- The fixed half of the end stop for a robot's base rotation: a lug on the turning part runs against it at both ends of travel.
- Datum: the base's top face. The stop stands 120 mm from the turning axis.
- Base, cast aluminium: a round recess 24 mm across and 3 mm deep, with an M8 thread in its middle.
- The lug passes from 2.5 to about 24 mm above the top face. At the stop's radius it is about 20 mm wide. It must not touch within 170° each way.
- Load: the drive's 395 N·m, so 3.3 kN sideways, from either side.
- Indoors; 1,000 a year.

A screw alone would take the blow on its thread and bend in soft aluminium. I put a flanged sleeve round it.

The foot is 23.9 mm across and 2.8 mm thick. It fills the recess, whose rim takes the side load. The foot's edges are broken by 0.3 mm, so 2.2 mm of its height bears: 3.3 kN on 24 x 2.2 mm is about 63 MPa. It also lies 0.2 mm below the top face, so nothing catches on it. With the screw drawn to 20 kN, the foot resists tipping with 20 × 12 = 240 N·m, against 3.3 kN × 12 mm = 40 N·m.

The body is 13 mm across, the same as an M8 cap head, so the lug meets sleeve and head together at about 172°. Taken by the sleeve alone, bending above the foot comes to about 177 MPa. The screw's 20 kN presses on the body's 76 mm² with another 263 MPa, which makes 440 MPa on the side away from the lug. So I use 42CrMo4, quenched and tempered to a yield point of at least 750 MPa, which won't take a set. It is a plain turned part with an 8.5 mm bore, 11 mm high and blackened.

The part in CadQuery (millimetres):

```python
"""Stop sleeve, on its own axis. z = 0 is its underside, on the recess floor, 3 mm below the base's top face."""

import cadquery as cq

LEAD_IN = 0.3
STOP_SEAT_D, STOP_SEAT_DEPTH = 24, 3  # for the stop sleeve's foot
STOP_SCREW_SIZE, STOP_SCREW_GRIP = 8, 11
STOP_SLEEVE = 13

foot_height = STOP_SEAT_DEPTH - 0.2

result = (
    cq.Workplane("XY")
    .circle((STOP_SEAT_D - 0.1) / 2)
    .extrude(foot_height)
    .edges(">Z")
    .chamfer(LEAD_IN)
    .faces(">Z")
    .workplane()
    .circle(STOP_SLEEVE / 2)
    .extrude(STOP_SCREW_GRIP - foot_height)
    .faces(">Z")
    .workplane()
    .hole(STOP_SCREW_SIZE + 0.5)
    .faces("<Z or >Z")
    .edges()
    .chamfer(LEAD_IN)
)
```
